- Gives a vacuum vessel a screwed port.
- Datum: centre of the port, on the vessel's outer face.
- Vessel: 60 mm square mild steel tube with a 3 mm wall and an 11 mm hole at the datum.
- What screws in: a G1/8 fitting or ejector with 5 mm of thread and a hexagon of up to 14 mm.
- Vacuum: 85 kPa below the atmosphere. A leak wastes air and weakens the grip on the glass.
- Fittings are changed now and then, so the thread must stand a spanner.
- 240 a year.

A 3 mm tube wall holds only about three turns of G1/8, too few for a fitting that is tightened again and again. A 6 mm pad takes the fitting's whole 5 mm, over five turns, without the fitting bottoming on the vessel.

At 24 mm across it gives the hexagon, 16 mm over its corners, a full seat. It leaves 4 mm all round, so the weld bead stays clear of the sealing face. On the flat side of a 60 mm tube there is room for a continuous weld, which is the vacuum seal.

Mild steel matches the vessel and welds easily. The discs are laser-cut from 6 mm plate and tapped right through, so either face can go outward.

The part in OpenSCAD (millimetres):

```openscad
// Port pad.

$fn = 96;

PORT_PAD_T = 6;
PORT_PAD_D = 24;
G18 = 9.73;
eps = 0.01;

difference() {
    cylinder(h = PORT_PAD_T, d = PORT_PAD_D);
    translate([0, 0, -eps])
        cylinder(h = PORT_PAD_T + 2 * eps, d = G18);
}
```
